- The inner end wall of a sealed, 22 kg slide-in battery for a mower.
- Datum: the middle of its lower edge; positions are across, to the right as seen from outside the battery, then up.
- It closes a 2 mm aluminium channel, 292 mm wide and 95 mm high, with 5 mm outer corner radii at the bottom. A foam gasket and a lid lie on top.
- M4 screws from outside: lid (±73, 88); guide shoes (±128, 42) and (±128, 62); power plug (±38, 45). The plug's body, 48 x 20 mm, reaches through this part.
- M4 screws from inside: fuse (-122 and -62, 50); management unit (48 and 136, 48).
- The screws reach 5 to 6.3 mm past this part's near face. All go in with thread lock, which also seals their threads.
- A 12 mm stick-on vent sits at (-80, 72).
- A foam ring, 118 x 58 mm, presses round the plug.
- IP54; 150 a year.

Twelve M4 screws hold on this wall, and nuts inside a packed, sealed battery could not be reached. The plate is therefore thick enough to be tapped: 6 mm gives the screws 5 to 6 mm of thread, at least 1.25 diameters. Aluminium 5052 keeps the battery light and welds to the channel.

The outline repeats the channel, 292 x 95 mm with 5 mm radii at the lower corners, so the seam can be welded tight all round. The face stays flat, for the foam ring and the plug's own seal.

The laser cuts the outline and the plug's 50 x 22 mm window. The threads are drilled and tapped in a jig after welding, because the heat would shift them against each other, and the plug and shoes must line up with the machine. A 5 mm hole lets the pack breathe under its vent, outside the foam ring.

The model, in CadQuery:

```python
"""Pack front plate."""

import cadquery as cq

TAPE_Y = 128
PACK_WIDTH = 292
PACK_HEIGHT = 99
PACK_T = 2
PACK_END_T = 6
FOAM_GAP = 4
PACK_WALL = PACK_HEIGHT - FOAM_GAP
LID_SCREW_Y, LID_SCREW_Z = 73, 88
PLUG_Z = 45
PLUG_PITCH = 76
SHOE_SCREWS_Z = (42, 62)
FUSE, BMS = (48, 30, 30, [(-92, 50)]), (76, 72, 30, [(92, 48)])  # length, width, height, and the middle's place on this plate, across and up
VENT_HOLE = 5
PACK_VENT = (-80, 72)
EAR = 12
SIDES = (-1, 1)  # left, right, as seen from outside


def ear_holes(*sizes):
    return [(u + end * (length + EAR) / 2, v) for length, _, _, places in sizes for u, v in places for end in SIDES]


LID_THREADS = [(side * LID_SCREW_Y, LID_SCREW_Z) for side in SIDES]
SHOE_THREADS = [(side * TAPE_Y, z) for side in SIDES for z in SHOE_SCREWS_Z]
FRONT_THREADS = LID_THREADS + SHOE_THREADS + ear_holes(FUSE, BMS) + [(side * PLUG_PITCH / 2, PLUG_Z) for side in SIDES]


def end_plate(threads):
    """x runs to the right as seen from outside the battery, and y is up; the holes are M4."""
    return (
        cq.Workplane("XY")
        .box(PACK_WIDTH, PACK_WALL, PACK_END_T, centered=(True, False, False))
        .edges("|Z").edges("<Y").fillet(3 + PACK_T)
        .pushPoints(threads).circle(2).cutBlind(PACK_END_T)
    )


connector = (
    cq.Workplane("XY")
    .center(0, PLUG_Z)
    .rect(50, 22)
    .extrude(PACK_END_T)
    .edges("|Z").fillet(3)
)
vent = cq.Workplane("XY").center(*PACK_VENT).circle(VENT_HOLE / 2).extrude(PACK_END_T)

result = end_plate(FRONT_THREADS).cut(connector).cut(vent)
```
